The tail of a small drone is built round the end of a carbon boom and closed in by two half shells. Design the upper one.

Measure y aft from the wing's leading edge, and x and z from the boom's axis. The shells part at z = 0. A round cone, 34 mm across, meets them at y = 503, and a round lamp, 29 mm across, at y = 659. The boom, 14 mm thick, ends at y = 560. A hub, 18.6 mm thick, sits on it from y = 540 to 590.

Two 7 mm lugs leave the hub, rising outward at 45°, from x ±5.7, z -0.3 to x ±14.3, z 8.3, within y = 579 to 590. They carry the fins' spars. The fins' roots are glued to the pod from about y = 507 to 649 and will be cut to its surface.

A servo plug, 6 x 3.6 mm, must pass from the boom to each fin's root near y = 567, by way of a 7.5 mm hole in each side of the hub, whose centre line leaves the boom's axis square to it and rises outward at 33.5° to the flat face. Two thin leads run back to the lamp. The shell is lowered onto the hub and its lugs before the fins go on. It should be as light as possible; 2,000 a year.

The hub carries the fins' loads, so the pod is there for shape and glue area, and foam beads fused in a mould do that at the least weight.

Outside it is half a body of revolution: 17 mm radius in front, 21 mm at y = 575 where the hub needs cover, and 14.5 mm at the lamp. That leaves over 10 mm of foam round the hub.

The flat face holds half-round seats for boom and hub, a 6 mm channel for the lamp's leads, and a wider slot at the rear end where they spread.

Because the shell comes down over the lugs, each lug has a window that opens to the flat face and out through the side. Its upper flank runs at 45°, about 0.1 mm off the lug, and the fin's root hides the opening.

Two holes of 7.5 mm are drilled in a jig at y = 567, rising 33.5°. The plug measures 7 mm across its corners, so it passes.

CAD program (build123d, mm):

```python
"""Upper tail pod. The boom's axis and the flat face, z = 0 in the brief, lie at z = 48 here."""

from functools import cache
from math import radians, sqrt, tan
from build123d import *

TAIL_POD = [(503, 17), (530, 19.5), (575, 21), (620, 19.5), (659, 14.5)]  # y, radius
RUDDER_FROM = 37
RUDDER_Y = 611
RUDDER_SWEEP = 20
RUDDER_HORN = 57
SERVO_ARM = 18
HORN_DROP = 21
LINK_LENGTH = 49
BALL_OUT = 4.5
RUDDER_SERVO_Z = -4
BOOM_Z = 48
BOOM_D = 14
BOOM_TO = 560
HUB_CUP = 20
HUB_END = 590
HUB_R = 9.3
LUG_REACH = 17
CONE_FROM = 473


def outline(points, radius=0.0, plane=Plane.XY):
    """A polygon with rounded corners; a third number is that corner's own radius."""
    area = sum(a[0] * b[1] - b[0] * a[1] for a, b in zip(points, [*points[1:], points[0]]))
    points = list(points) if area > 0 else list(points)[::-1]
    with BuildSketch(plane) as sketch:
        Polygon(*[p[:2] for p in points], align=None)
        for p in points:
            if r := (p[2] if len(p) > 2 else radius):
                fillet(sketch.vertices().sort_by_distance((p[0], p[1], 0))[0], r)
    return sketch.sketch


def rect(u0, u1, v0, v1, radius=0.0, plane=Plane.XY):
    return outline([(u0, v0), (u1, v0), (u1, v1), (u0, v1)], radius, plane)


def level(z):
    return Plane.XY.offset(z)


def station(y):
    """The plane at that y; its axes are x and z, and it faces forward."""
    return Plane.XZ.offset(-y)


def prism(sketch, amount, taper=0.0):
    with BuildPart() as tool:
        extrude(sketch, amount, taper=taper)
    return tool.part


def block(x0, x1, y0, y1, z0, z1, radius=0.0, taper=0.0):
    """A box from the level z0 to the level z1, up or down, that narrows by the taper on its way."""
    return prism(rect(x0, x1, y0, y1, radius, level(z0)), z1 - z0, taper)


def rod(start, end, d, taper=0.0):
    """A cylinder, or a cone that narrows by the taper toward its end."""
    way = Vector(end) - Vector(start)
    plane, less = Plane(start, z_dir=way), way.length * tan(radians(taper))
    return Solid.make_cone(d / 2, d / 2 - less, way.length, plane) if taper else Solid.make_cylinder(d / 2, way.length, plane)


def left_and_right(tools):
    return [*tools, *[tool.mirror(Plane.YZ) for tool in tools]]


@cache
def tail_pod_skin(grow=0.0):
    with BuildPart() as pod:
        with BuildSketch():
            with BuildLine():
                side = Spline(*[(r + grow, y) for y, r in TAIL_POD])
                Polyline(side @ 1, (0, TAIL_POD[-1][0]), (0, TAIL_POD[0][0]), side @ 0)
            make_face()
        revolve(axis=Axis.Y)
    return pod.part.rotate(Axis.Y, 90).translate((0, 0, BOOM_Z))


RUDDER_HORN_AT = Pos(RUDDER_HORN, RUDDER_Y + (RUDDER_HORN + BALL_OUT - RUDDER_FROM) * tan(radians(RUDDER_SWEEP)) + 1, 0)


def servo_place(horn, z):
    """The top of the servo's gear cap, one link ahead of the horn; the long end of the case points forward."""
    x, y, level_z = horn.position
    rise = (z - SERVO_ARM) - (level_z - HORN_DROP)
    return Pos(x - 3.5, y - sqrt(LINK_LENGTH**2 - rise**2), z) * Rot(180, 0, 0)


RUDDER_SERVO = servo_place(RUDDER_HORN_AT, RUDDER_SERVO_Z)
TAIL_LEAD_Y = RUDDER_SERVO.position.Y - 5
TAIL_LEAD = Pos(0, TAIL_LEAD_Y, BOOM_Z) * Rot(0, -33.5, 0)  # from the boom's axis to the fin's root


def lead_holes(mouth):
    """Mouth, end and diameter of the holes for the plugs of the tail's servos."""
    a, b = [(TAIL_LEAD * Pos(x, 0, 0)).position for x in (mouth, 4)]
    return [(Vector(side * a.X, a.Y, a.Z), Vector(side * b.X, b.Y, b.Z), 7.5) for side in (1, -1)]


def pod_passage():
    """Half in each shell: the seats of boom and hub, and the way to the tail light."""
    return [rod((0, CONE_FROM, BOOM_Z), (0, BOOM_TO, BOOM_Z), BOOM_D + 0.1), rod((0, BOOM_TO - HUB_CUP - 0.1, BOOM_Z), (0, HUB_END + 0.1, BOOM_Z), 2 * HUB_R + 0.1), rod((0, BOOM_TO, BOOM_Z), (0, 680, BOOM_Z), 6),
            block(-9.5, 9.5, 640, 680, BOOM_Z - 2.5, BOOM_Z + 2.5), block(-12, 12, HUB_END - 11, HUB_END, BOOM_Z - 3, BOOM_Z + 1)]


def lug_pockets():
    """Open to the upper pod's flat face; the fins' roots cover their windows."""
    corners = [(0.9, 0), (LUG_REACH, 0), (LUG_REACH, 6.5), (25, 6.5), (25, 24.1)]
    return left_and_right([prism(outline([(x, BOOM_Z + z) for x, z in corners], plane=station(HUB_END + 0.1)), 11.1)])


drilled = True

with BuildPart() as pod:
    add(tail_pod_skin() & block(-30, 30, 480, 700, BOOM_Z, 90))
    add(Part() + [*pod_passage(), *lug_pockets()], mode=Mode.SUBTRACT)
    if drilled:
        add([rod(*hole) for hole in lead_holes(24)], mode=Mode.SUBTRACT)

result = pod.part
```
